Water at 280 bar leaves a drone's spray lance through this fitting, which joins the lance to a bought nozzle coupler. The datum is the coupler's end face. On one side the coupler offers a G1/4 female port, 13 mm deep, in a face of 20 mm. This thread is parallel and doesn't seal by itself: it is assembled with anaerobic pipe sealant rated for 350 bar. On the other side, a stainless 316 pressure pipe of 8 mm outside and 6 mm bore comes up the middle and is welded in. Afterwards a laminate stiffening tube, 17 mm in the bore and 20 mm outside, slides over the fitting from the coupler's side and is bonded with its end level with the datum. The jet pushes back with up to 120 N. Water and cleaning agents wet it; 120 a year.

It has to be welded to a 316 pipe and stay wet, so it is turned from 316 too. The stiffening tube must pass over it after welding, so no diameter may exceed 17 mm.

A G1/4 stud, 12 mm long, enters the 13 mm port without touching its floor. A relief of 11 mm, 2.5 mm wide, lets the thread screw home. That is the weakest section: pressure over the thread's full area pulls with 28 MPa × 136 mm² = 3.8 kN, and 67 mm² of metal carries it at 57 MPa, about a quarter of 316's yield.

Behind the datum a spigot of 16.9 mm, 20 mm long, leaves 0.05 mm all round for the tube's glue. The pipe enters its far end by 10 mm in an 8.1 mm socket, which holds it straight for the weld. A 6 mm bore matches the pipe, so the water meets no step.

The model, in CadQuery:

```python
"""Lance head."""

import cadquery as cq

GLUE = 0.1                                  # on the diameter of bonded seats
LANCE_BORE = 17
G14 = 13.157
G14_L = 12
LINER_D = 8
LINER_SEAT = 10
SPIGOT_L = 20
WATER_D = 6


def turned(profile):
    """Half a section, as (diameter, z)."""
    return (
        cq.Workplane("XZ")
        .polyline([(d / 2, z) for d, z in profile])
        .close()
        .revolve(360, (0, 0, 0), (0, 1, 0))
    )


SPIGOT_D, LINER_SOCKET = LANCE_BORE - GLUE, LINER_D + 0.1
G14_RELIEF = (11, 2.5)


def lance_end(shoulder):
    """A G1/4 stud under z = 0, and a spigot for the tube above shoulder."""
    relief_d, relief_w = G14_RELIEF
    top = shoulder + SPIGOT_L
    stud = [(WATER_D, -G14_L), (relief_d, -G14_L), (G14, 1 - G14_L), (G14, -relief_w), (relief_d, -relief_w), (relief_d, 0)]
    spigot = [(SPIGOT_D, shoulder), (SPIGOT_D, top - 0.5), (SPIGOT_D - 1, top), (LINER_SOCKET, top), (LINER_SOCKET, top - LINER_SEAT), (WATER_D, top - LINER_SEAT)]
    return stud, spigot


stud, spigot = lance_end(0)

result = turned(stud + spigot)
```
